- Carries a servo motor's rotor, brake hub and resolver. 6,000 rpm, balance G2.5, 3.4 Nm peak; 150 N across at z = 10, 50 N along. 20,000 a year.
- Datum: flange face z = 0, drive end at +z.
- Drive end: 9 k6, to z = 20, M3 centre hole.
- Front bearing: bore 12, z = -4 to -12, held by a 12 × 1 ring.
- Rotor core: bore 15, z = -26.75 to -82.25, between 3.5 mm plates with a 14.92 bore; key 3 × 3 × 28 at z = -54.5, whose weight needs offsetting.
- Brake hub: bore 13, pressed on, z = -94 to -103.5, behind a 0.5 shim. The brake's fixed part has a 14 bore.
- Rear bearing: bore 10, z = -125 to -133.
- Resolver rotor: bore 6 with a flat, z = -141.5 to -157.6, clamped by an M3 screw; it must keep its angle to the key.

Everything but the key, the front bearing and its ring goes on from the rear, so the diameters only fall that way: a 17 mm collar, then 14.96 for the core, 13.025 for the hub, 12.5, 10.005, 9 and 5.99 mm. Each part passes the seats behind its own and stops on a shoulder or on the part in front of it. The collar parts front bearing and rotor.

The weakest section is the 9 mm end at the flange. There 150 N × 10 mm gives 21 MPa of bending and 3.4 Nm gives 24 MPa of torsion, 46 MPa combined. Plain C45 is ample, turned from bar, with the fits ground between centres. With a plain 0.3 mm chamfer at 90°, the grinder's centres would bear only on the edge of the thread, so the mouths of both M3 holes are countersunk at 60°, to 5.3 mm across at the drive end and 4.2 mm at the tail. There 5.3 mm would break into the flat, 2.5 mm from the axis; 4.2 mm leaves 0.4 mm beside it.

The keyway is 1.8 mm deep. Two empty pockets of the same width and depth, 12 mm long, lie in line with it and offset the key's weight. The flat for the resolver, 2.5 mm from the axis, looks the same way and is milled in the same set-up, which fixes its angle to the key. The tail stops 0.5 mm inside the resolver's rotor, so the screw clamps rotor and not shaft.

The model, in build123d:

```python
"""Shaft. z is the station; the keyway, its two balancing pockets and the resolver's flat all look toward +y."""

import math
from build123d import *

END_D, END_L = 9, 20
SHIELD_L = 27
SHEET, STACK_L = 0.5, 55
REAR_L = 55.5
STACK_FRONT = -SHIELD_L
STACK_REAR = STACK_FRONT - STACK_L
STACK_MIDDLE = STACK_FRONT - STACK_L / 2
BOX_FRONT = STACK_REAR - REAR_L
LEAD_IN = 0.5
M3 = 3
M3_CORE = 2.5
DRILL_POINT, CENTRE = 140, 60
FRONT_BEARING, REAR_BEARING = (12, 28, 8, 17.1), (10, 26, 8, 15.1)
FRONT_BEARING_AT, REAR_BEARING_AT = -4, -125
SHAFT_GROOVE, SHAFT_RING_T = (11.5, 1.1), 1
JOURNAL_PRESS = 0.005
FRONT_SHOULDER = FRONT_BEARING_AT - FRONT_BEARING[2]
BRAKE_SEAT = 41
BOX_FLOOR = 5
SLIP = 0.04
SEGMENTS = 3
CORE_D = 15
PACK_SHEETS = 37
PACK_L = PACK_SHEETS * SHEET
CORE_FRONT = STACK_MIDDLE + SEGMENTS * PACK_L / 2
KEY_W = 3
KEY_L = 28
KEY_SEAT = 1.8
BALANCE_L, BALANCE_AT = 12, (-21.5, 21.5)  # two empty pockets in line with the shaft's keyway offset the key's weight: length, places from its middle
PLATE_T = 3.5
HUB_PRESS = 0.025
CORE_SEAT_D = CORE_D - SLIP
COLLAR_D, HUB_SEAT_D, NECK_D, TAIL_D = 17, 13, 12.5, 9
END_TAP, TAIL_TAP = (9, 12), (9, 11)
END_CENTRE_D, TAIL_CENTRE_D = 5.3, 4.2  # the fits are ground between these; the tail's stays 0.4 clear of the resolver's flat
BRAKE_L = 19
BRAKE_HUB_L = 10
HUB_SHIM = (13.1, 19, 0.5)  # DIN 988, between the hub and its shoulder; chosen in steps of 0.05, it sets the brake's gap
BRAKE_AT = STACK_REAR - BRAKE_SEAT
POLE_FACE = BRAKE_AT + BRAKE_L
RESOLVER_L = 16.1
RESOLVER_BORE = 6
RESOLVER_PILOT = 1
RESOLVER_FLAT, FLAT_L = 2.5, 14  # from the axis; it is milled with the keyway, and so clocks the resolver's rotor to the magnets
RESOLVER_AT = BOX_FRONT - BOX_FLOOR + RESOLVER_PILOT
SHAFT_TAIL = RESOLVER_AT - RESOLVER_L + 0.5
UP = (Align.CENTER, Align.CENTER, Align.MIN)


def tan(angle):
    return math.tan(math.radians(angle))


def rounded(corners, plane=Plane.XY):
    """A face through corners (x, y, radius)."""
    with BuildSketch(plane) as sketch:
        Polygon(*[c[:2] for c in corners], align=None)
        for radius in sorted({c[2] for c in corners} - {0}):
            fillet([v for v in sketch.vertices() if any(r == radius and math.dist((v.X, v.Y), (x, y)) < 1e-4 for x, y, r in corners)], radius)
    return sketch.sketch


def section(points):
    """The half section (radius, z) of a round piece."""
    return rounded([(r, z, 0) for r, z in points], Plane.XZ)


def blind_hole(d, depth, core, drilled, centre_d):
    """A tapped hole from z = 0 down, with its 60° centre and the drill's point."""
    with BuildPart() as hole:
        mouth = [(centre_d / 2, 0), (d / 2, (d - centre_d) / 2 / tan(CENTRE / 2))]
        revolve(section([(0, 0), *mouth, (d / 2, -depth), (core / 2, -depth), (core / 2, -drilled), (0, -drilled - core / 2 / tan(DRILL_POINT / 2))]), Axis.Z)
    return hole.part


def tapped(depths, centre_d):
    return blind_hole(M3, depths[0], M3_CORE, depths[1], centre_d)


def from_behind(z, places):
    """Places on a face that looks toward -z."""
    return [Location((x, y, z), (0, 180, 0)) for x, y in places]


def tube(bore, outside, length):
    with BuildPart() as piece:
        Cylinder(outside / 2, length, align=UP)
        Hole(bore / 2)
    return piece.part


def shaft_steps():
    """(diameter, front station, rear station) of each step."""
    plate_at, hub_at = CORE_FRONT + PLATE_T, POLE_FACE + BRAKE_HUB_L + HUB_SHIM[2]
    bearing_end = REAR_BEARING_AT - REAR_BEARING[2] - 1
    return [(END_D, END_L, 0), (FRONT_BEARING[0] + JOURNAL_PRESS, 0, FRONT_SHOULDER), (COLLAR_D, FRONT_SHOULDER, plate_at), (CORE_SEAT_D, plate_at, hub_at), (HUB_SEAT_D + HUB_PRESS, hub_at, POLE_FACE),
            (NECK_D, POLE_FACE, REAR_BEARING_AT), (REAR_BEARING[0] + JOURNAL_PRESS, REAR_BEARING_AT, bearing_end), (TAIL_D, bearing_end, RESOLVER_AT), (RESOLVER_BORE - SLIP / 4, RESOLVER_AT, SHAFT_TAIL)]


def shaft_lead_in(d, smaller):
    """The chamfer on a step that rises from the diameter smaller."""
    return min(0.3, (d - smaller) / 4) if smaller else LEAD_IN


def shaft_profile():
    """The outside from the drive end to the tail; every step has its lead-in."""
    steps, points = shaft_steps(), []
    for k, (d, front, rear) in enumerate(steps):
        before, after = steps[k - 1][0] if k else 0, steps[k + 1][0] if k + 1 < len(steps) else 0
        lead = lambda other: shaft_lead_in(d, other)
        points += [(d / 2 - lead(before), front), (d / 2, front - lead(before))] if d > before else [(d / 2, front)]
        points += [(d / 2, rear + lead(after)), (d / 2 - lead(after), rear)] if d > after else [(d / 2, rear)]
    return points


KEY_PLACE = Location(Plane((0, CORE_D / 2 - KEY_SEAT, STACK_MIDDLE), x_dir=(0, 0, 1), z_dir=(0, 1, 0)))


def make_key():
    with BuildPart() as key:
        with BuildSketch():
            SlotOverall(KEY_L, KEY_W)
        extrude(amount=KEY_W)
    return key.part


groove_top = FRONT_BEARING_AT + SHAFT_RING_T
with BuildPart() as shaft:
    revolve(section([(0, END_L), *shaft_profile(), (0, SHAFT_TAIL)]), Axis.Z)
    with Locations((0, 0, groove_top - SHAFT_GROOVE[1])):
        add(tube(SHAFT_GROOVE[0], COLLAR_D, SHAFT_GROOVE[1]), mode=Mode.SUBTRACT)
    with Locations((0, 0, END_L)):
        add(tapped(END_TAP, END_CENTRE_D), mode=Mode.SUBTRACT)  # centre hole with M3 thread
    with Locations(*from_behind(SHAFT_TAIL, [(0, 0)])):
        add(tapped(TAIL_TAP, TAIL_CENTRE_D), mode=Mode.SUBTRACT)
    with Locations(KEY_PLACE):
        add(make_key(), mode=Mode.SUBTRACT)
    with BuildSketch(Plane(KEY_PLACE)):
        with Locations(*[(along, 0) for along in BALANCE_AT]):
            SlotOverall(BALANCE_L, KEY_W)
    extrude(amount=KEY_SEAT, mode=Mode.SUBTRACT)
    with Locations((0, RESOLVER_FLAT, SHAFT_TAIL)):
        Box(RESOLVER_BORE, RESOLVER_BORE, FLAT_L, align=(Align.CENTER, Align.MIN, Align.MIN), mode=Mode.SUBTRACT)

result = shaft.part
```
